- Carries the controller and motor switches of a palm-sized quadcopter, and joins battery, radio, camera and motors.
- Datum: midway between its two screws, x left, y aft, mm.
- Screws: 1.4, at (0, ±18.03), with 3.6 washer heads.
- Guard rings: centres (±23, ±23), outside radius 18.2, level with the board.
- Camera mount's feet start at x ±14.8; motor leads rise at x ±13.7.
- Battery socket, underneath: round 1.0 pins at (±1, -22.2).
- Camera socket, on top: 0.3 square pins at (±0.625, 12.6).
- Radio headers: 0.4 square pins at 1.27 pitch, eight at x -10.6 and six at x 7.4, both starting at y -4.445.
- Eight motor leads, 0.6 thick, soldered from above.
- Programming clip: eight sprung pins at 1.0 pitch, applied from above at the front.
- Current: 7.5 A peak, 1.8 A a motor.
- 1,000 a year.

The four rings leave a diamond with a tongue at each end, and the outline follows it: 24 mm wide and 46.8 mm long, in 0.8 mm FR4. The tongues are 9 mm wide at most and pass the rings with at least 0.3 mm a side; the slanted edges keep 0.9 mm. The sides stop at x ±12, which leaves room for the rising motor leads.

The board is etched and routed, with four copper layers for the 7.5 A peak.

Holes follow the pins. A 0.4 mm square pin is 0.57 mm over its corners and gets 0.65 mm; the 0.3 mm pins get 0.5 mm, the battery pins 1.2 mm and the screws 1.6 mm.

Two lands of 1.8 x 1 mm for each motor lie on top near the slanted edges, where an iron reaches them. The clip's eight round lands, 0.7 mm across, sit in a row on the front tongue at y -20.6. Ten more bare lands lie ahead of them.

The part in build123d (millimetres):

```python
"""Flight board."""

import math
from collections import namedtuple
from build123d import *

ROTORS = [("front left", 1, -1, -1, 15), ("front right", -1, -1, 1, 62), ("rear right", -1, 1, -1, 42), ("rear left", 1, 1, 1, 12)]
POST_Y = 25.5 / math.sqrt(2)  # the 25.5 mm whoop board pattern, turned 45 degrees
BOARD_T = 0.8
BOARD_CORNER = 0.6
SCREW_HOLE = 1.6
BOARD_HALF = [(3.1, -25.1), (4.5, -23.5), (4.5, -20), (3.7, -19), (3.7, -15.4), (12, -6.9), (12, 6.9), (4.5, 14.6), (4.5, 21.7)]
LAND_T = 0.04
MOTOR_PADS, MOTOR_PAD_L, MOTOR_PAD_W = [(9.2, 7.5), (7.7, 9)], 1.8, 1  # plus and minus lands on top, mirrored for each motor
PORT_PITCH, PORT_Y, PORT_ROW, PORT_LAND = 1, -20.6, 1.6, 0.7
PORT_XS = [(k - 3.5) * PORT_PITCH for k in range(8)]
PORT_PADS = [(x, PORT_Y) for x in PORT_XS]
SPARE_PADS = [(x, PORT_Y - PORT_ROW) for x in PORT_XS[:2] + PORT_XS[-2:]] + [(x, PORT_Y - 2 * PORT_ROW) for x in PORT_XS[1:-1]]
HEADER_PINS = 8
HEADER_PITCH = 1.27
HEADER_HOLE = 0.65
GROUND_PINS = 6  # the ground header is shorter than the bus header and level with it at the front, so the radio board fits one way only
HEADER_XS = (-10.6, 7.4)  # bus and ground
HEADER_YS = [(k - (HEADER_PINS - 1) / 2) * HEADER_PITCH for k in range(HEADER_PINS)]
GROUND_YS = HEADER_YS[:GROUND_PINS]
Socket = namedtuple("Socket", "w d h wall floor pitch pin round hole offset key mated")
JACK = Socket(6.2, 4, 5, 0.5, 0.8, 2, 1, True, 1.2, 2, 1, 7)  # BT2.0, the 9 A plug of stock one-cell flight batteries: 1.0 pins at 2.0 pitch
CAMERA_JACK = Socket(4.25, 3.2, 4.2, 0.4, 1.7, 1.25, 0.3, False, 0.5, 1.15, 1, 5.7)  # Molex PicoBlade 1.25 (53047 and 51021)
JACK_Y, CAMERA_JACK_Y = PORT_Y - PORT_ROW, 12.6
JACK_PINS = [(side * JACK.pitch / 2, JACK_Y) for side in (1, -1)]  # plus and minus
CAMERA_PINS = [(side * CAMERA_JACK.pitch / 2, CAMERA_JACK_Y) for side in (-1, 1)]
HEADER_HOLES = [(x, y) for x, row in zip(HEADER_XS, (HEADER_YS, GROUND_YS)) for y in row]
MOTOR_LANDS = [[(sx * x, sy * y) for x, y in MOTOR_PADS] for _, sx, sy, _, _ in ROTORS]


def flight_board_outline():
    with BuildSketch() as outline:
        Polygon(*BOARD_HALF, *[(-x, y) for x, y in BOARD_HALF[::-1]], align=None)
        fillet(outline.vertices(), BOARD_CORNER)
    return outline.sketch


with BuildPart() as board:
    extrude(flight_board_outline(), BOARD_T)
    for diameter, places in ((SCREW_HOLE, [(0, -POST_Y), (0, POST_Y)]), (HEADER_HOLE, HEADER_HOLES), (JACK.hole, JACK_PINS), (CAMERA_JACK.hole, CAMERA_PINS)):
        with Locations(*places):
            Hole(diameter / 2)
    with BuildSketch(Plane.XY.offset(BOARD_T)):  # bare copper lands
        with Locations(*PORT_PADS, *SPARE_PADS):
            Circle(PORT_LAND / 2)
        with Locations(*[place for pair in MOTOR_LANDS for place in pair]):
            Rectangle(MOTOR_PAD_L, MOTOR_PAD_W)
    extrude(amount=LAND_T)

result = board.part
```
